On each side of a toy tank sits an equipment pod with a dummy coil between two pipe elbows. The coil is pure decoration, with a bright metal look, but it must not come off in a child's hand.

It sits on a straight fin of the pod, 1.8 mm thick and 22 mm long. Datum: the middle of the fin's top edge.

- The elbows leave 18.5 mm between them along the fin.
- The pod's body rises beside the fin at a slight angle: 4.0 mm from the fin's middle plane at the datum, 3.4 mm near the rear elbow.
- From 2.6 mm below its top edge, the fin thickens slowly downwards, by 0.24 mm at its foot.
- One piece must fit both sides of the toy.
- Yearly need: 200,000, two a toy.

A real wound coil would need ends and fixings, so this is one moulded bar with rings: ABS, metallised after moulding for the bright look.

It is 18 mm long, which leaves 0.5 mm between the elbows, and 7 mm across. Near the rear elbow a radius of 3.5 mm is 0.1 mm more than the pod's body leaves: the last ring would run into the body, and the coil wouldn't seat. So the last two rings at each end are only 6.4 mm across, which leaves 0.2 mm; at both ends, because either may lie at the rear. Ten rings at 1.8 mm pitch, with grooves 0.7 mm deep, read as windings. Between the smaller rings the grooves are 0.4 mm deep, down to the same 5.6 mm across: 0.7 mm there would leave a wall of only 0.05 mm between the slot and the groove at the underside, against 0.67 mm now. The grooves have sloping flanks and run round the axis, so a mould that parts through the axis releases them.

A slot 1.86 mm wide runs the full length, from below up to the axis. The fin fills it with 0.06 mm for cement, and its two long faces hold far better than a peg would. They must be bare ABS, so the slot is masked while the coil is metallised: on metal, the cement would hold only as well as the film does. The underside is cut flat 2.3 mm below the axis, so the coil ends 0.3 mm above the thicker part of the fin and seats on the top edge. It is symmetrical end to end, and so fits either side.

The part in FreeCAD (millimetres):

```python
"""Coil."""

import FreeCAD as App
import Part
from FreeCAD import Vector

GLUE_GAP = 0.06  # what the slot is wider than the fin, for cement
COIL_LENGTH = 18
COIL_D = 7
COIL_RINGS = 10
END_RINGS, END_RING_D = 2, 6.4  # so many at each end are smaller, to clear the pod's body
FIN_T = 1.8  # the fin that the coil sits on


def turned(profile):
    """A profile of (x, r) revolved about x."""
    points = [Vector(x, 0, -r) for x, r in profile]
    face = Part.Face(Part.makePolygon(points + points[:1]))
    return face.revolve(Vector(0, 0, 0), Vector(1, 0, 0), 360)


pitch, r = COIL_LENGTH / COIL_RINGS, COIL_D / 2
crests = [(END_RING_D if min(k, COIL_RINGS - 1 - k) < END_RINGS else COIL_D) / 2 for k in range(COIL_RINGS)]
ridges = [(pitch * (k + share) - COIL_LENGTH / 2, height) for k, crest in enumerate(crests) for share, height in ((0, r - 0.7), (0.3, crest), (0.7, crest))]  # all grooves have one floor
coil = turned([(-COIL_LENGTH / 2, 0), *ridges, (COIL_LENGTH / 2, r - 0.7), (COIL_LENGTH / 2, 0)])

slot = FIN_T + GLUE_GAP
coil = coil.cut(Part.makeBox(2 * COIL_LENGTH, slot, r, Vector(-COIL_LENGTH, -slot / 2, -r)))
coil = coil.common(Part.makeBox(2 * COIL_LENGTH, 2 * COIL_D, COIL_D, Vector(-COIL_LENGTH, -COIL_D, -2.3)))

result = coil.removeSplitter()
Part.show(result)
```
